A steel tube joins the two posts of a door frame, and this arm, fixed inside each post, locates the tube and lets it be screwed down from above. Measured from the post's middle toward the tube:
- The post is a channel, 56 mm between its flanges, and its open edge lies at 38 mm.
- The tube starts at 43 mm. It is 76 mm high and 56 mm deep inside, in line with the channel.
- M6 screws come through the tube's top at 70 and 150 mm.

On the middle line, 40 mm below the tube's inside top, the post's front flange carries a nut 11 mm across and 4 mm high. One shape serves both posts, turned half round, at 4,000 a year; the tube may be pushed sideways with 250 N.

A channel folded from 3 mm S235 slides into the tube and gives a flat top for the screws. It is 74 high, 2 less than the tube's inside, so it enters easily, and the screws pull the tube down onto it.

The web lies against one flange of the post and is welded there, with its heel 22 behind the post's middle. The arm reaches 180, so 137 of it sits in the tube. Clinch nuts go into 8.7 holes at 70 and 150, as 3 mm of steel is thin for an M6 thread.

Turned round for the other post, the web lies on the flange that carries the nut. A 14 hole there clears the nut's 11 body. On the first post the 42 deep flanges stop 14 short of that flange, which clears the nut too.

A 22 wide slot is open at the free end, and the end's corners are rounded by 12. Laser and press brake make the fork; it is coated with the post.

The part in CadQuery (millimetres):

```python
"""Fork."""

import cadquery as cq

TB = 3  # uprights and brackets
BEND_R = 3  # inside radius of their bends
CLINCH = {4: (5.4, 7.9, 2), 6: (8.7, 11, 4)}  # shank, body, height
UPRIGHT_D = 62
CROSS_H = 80
CROSS_WALL = 2
CROSS_Z = 2052
FORK_REACH, FORK_H, FORK_SLOT_W, FORK_SLOT_L = 180, 74, 22, 46
FORK_HEEL, FORK_D, FORK_SCREWS_X = 22, 42, (70, 150)
FORK_TOP = CROSS_Z + CROSS_H / 2 - CROSS_WALL
PLATE_SCREW_Z = 2050

web = UPRIGHT_D / 2 - TB
length = FORK_HEEL + FORK_REACH

inside = (
    cq.Workplane("XY", origin=(-FORK_HEEL, web - FORK_D, TB - FORK_H))
    .box(length, FORK_D - TB, FORK_H - 2 * TB, centered=False)
    .edges("|X and >Y")
    .fillet(BEND_R)
)
fork = (
    cq.Workplane("XY", origin=(-FORK_HEEL, web - FORK_D, -FORK_H))
    .box(length, FORK_D, FORK_H, centered=False)
    .edges("|X and >Y")
    .fillet(BEND_R + TB)
    .cut(inside)
    .edges("|Z and <Y and >X")
    .fillet(12)
)

# the slot takes no bolt, as the cross member is screwed from above
fork = (
    fork.copyWorkplane(cq.Workplane("XZ", origin=(0, web, 0)))
    .moveTo(FORK_REACH, -FORK_H / 2)
    .slot2D(2 * FORK_SLOT_L, FORK_SLOT_W)
    .cutBlind(TB)
)
fork = (
    fork.copyWorkplane(cq.Workplane("XZ", origin=(0, web, 0)))
    .moveTo(0, PLATE_SCREW_Z - FORK_TOP)
    .circle((CLINCH[6][1] + 3) / 2)
    .cutBlind(TB)
)
fork = (
    fork.copyWorkplane(cq.Workplane("XY"))
    .pushPoints([(x, 0) for x in FORK_SCREWS_X])
    .circle(CLINCH[6][0] / 2)
    .cutBlind(-TB)
)

result = fork
```
